This part holds an ironing board at any height by gripping an 8 mm steel rod, and also latches the folded legs.

Measure down from its fulcrum, a 3.2 × 13.6 mm slot in a level 1.5 mm sheet, with 4.75 mm free above the sheet's middle. The rod runs level, 22.25 mm below, and is pulled toward the nose with up to 500 N. Grip must rise with the pull, even on an oily rod. Pushed the other way, the rod must slip.

An 11.8 mm spring round the rod presses on the heel side with 31 N. A 6 mm release wire pushes from the nose side, 30 to 31 mm down.

When folded, a tooth 4 mm wide and about 5 mm high enters from the nose side. Its underside is 43.2 mm down, and it needs 3.5 mm to drop. Quantity: 150,000 a year.

A plate with a close hole, tilted on the rod, bites harder the more the rod pulls. The hole is reamed to 8.3 mm in 2.5 mm steel, so the plate bites at 5.9°, with its edges 3.34 mm apart along the rod. It holds from a friction coefficient of 3.34 / (2 × 22.25) = 0.075, low enough for an oily rod.

Above the hole, 500 N × 18.2 mm / 22.9 mm³ = 400 MPa. Soft C45 would yield, so the blanked plate is hardened, which also keeps the edges sharp. Reaming comes after tumbling for the same reason. Zinc plating follows, then within four hours a bake at 190 to 220 °C, for as long as the plate's hardness calls for. Without it, hydrogen from the plating could crack the hardened plate under load and drop the board.

A 12 mm tongue rocks in the slot. An 11 × 12 mm window takes the tooth, with a 5 mm bar below it as the latch. Between hole and window 8.5 mm of solid plate remains, just where the release wire pushes. The plate is 22 mm wide, which leaves 5.5 mm beside the window.

CAD program (CadQuery, mm):

```python
"""Lock plate. Rocks on its tongue at the origin and cocks on the rod; the window is the catch for the folded legs"""

import cadquery as cq
from math import acos, asin, atan, cos, degrees, hypot, radians, sin, sqrt


def sind(angle):
    return sin(radians(angle))


def cosd(angle):
    return cos(radians(angle))


HEIGHT = 880
CLOTH, PAD_T = 0.5, 3
DECK_T = 0.5
DECK_Z = HEIGHT - CLOTH - PAD_T - DECK_T  # the deck's underside
CROSS_T = 1
SEAT_H = 3
AXLE_DROP = 27
AXLE_Z = DECK_Z - AXLE_DROP
TUBE_D = 25
PIVOT_Z = 524
FOOT_WALL, FOOT_R = 2, 6
FOLDED_ANGLE = 2.05
ROD_D = 8
PLATE_T, PLATE_W, PLATE_L, PLATE_R = 2.5, 22, 52, 1.5
PLATE_HOLE = 8.3  # reamed: its size sets the angle at which the plate bites
TONGUE_W, TONGUE_UP, PLATE_SHOULDER = 12, 3.5, 2
HOUSING_T = 1.5
TOOTH_UNDER = 4
CATCH_DROP = 3.5
CATCH_WINDOW = (11, 12)


class Pair:
    """A pair of legs: pivot to knee, splay angle, knee to the foot's sole."""

    def __init__(self, knee, splay, shin):
        lower = knee + (shin - FOOT_R) * cosd(splay)
        self.angle = 45
        for _ in range(3):  # the slope at which the foot's rounded edge meets the floor
            foot = FOOT_R + (TUBE_D / 2 + FOOT_WALL - FOOT_R) * sqrt(1 - (sind(self.angle) * cosd(splay)) ** 2)
            self.angle = degrees(asin((PIVOT_Z - foot) / lower))
        self.upper = (AXLE_Z - PIVOT_Z) / sind(self.angle)


OUTER = Pair(knee=452, splay=27, shin=337)
FULCRUM_Z = DECK_Z - SEAT_H - CROSS_T - HOUSING_T / 2
LOCK_ARM = FULCRUM_Z - AXLE_Z  # long enough to lock itself at a friction coefficient of 0.08, as on an oily rod
PLATE_TILT = degrees(acos(ROD_D / hypot(PLATE_HOLE, PLATE_T)) - atan(PLATE_T / PLATE_HOLE))  # the hole's edges bite the rod
CATCH_ARM = LOCK_ARM + OUTER.upper * sind(FOLDED_ANGLE)  # fulcrum down to the folded pivot

PLATE_HOLE_AT = LOCK_ARM / cosd(PLATE_TILT)
PLATE_WINDOW_AT = (CATCH_ARM + TOOTH_UNDER + CATCH_DROP) / cosd(PLATE_TILT) - CATCH_WINDOW[1] / 2
PLATE_HALF = [(PLATE_W / 2, -PLATE_L), (PLATE_W / 2, -PLATE_SHOULDER), (TONGUE_W / 2, -PLATE_SHOULDER), (TONGUE_W / 2, TONGUE_UP)]
PLATE_OUTLINE = PLATE_HALF + [(-x, y) for x, y in reversed(PLATE_HALF)]

window = (
    cq.Workplane("XY", origin=(0, -PLATE_WINDOW_AT, 0))
    .box(*CATCH_WINDOW, PLATE_T)
    .edges("|Z")
    .fillet(PLATE_R)
)

plate = (
    cq.Workplane("XY")
    .polyline(PLATE_OUTLINE)
    .close()
    .extrude(PLATE_T / 2, both=True)
    .edges("|Z")
    .fillet(PLATE_R)
    .faces(">Z")
    .workplane(origin=(0, -PLATE_HOLE_AT, 0))
    .hole(PLATE_HOLE)
    .cut(window)
)

result = plate
```
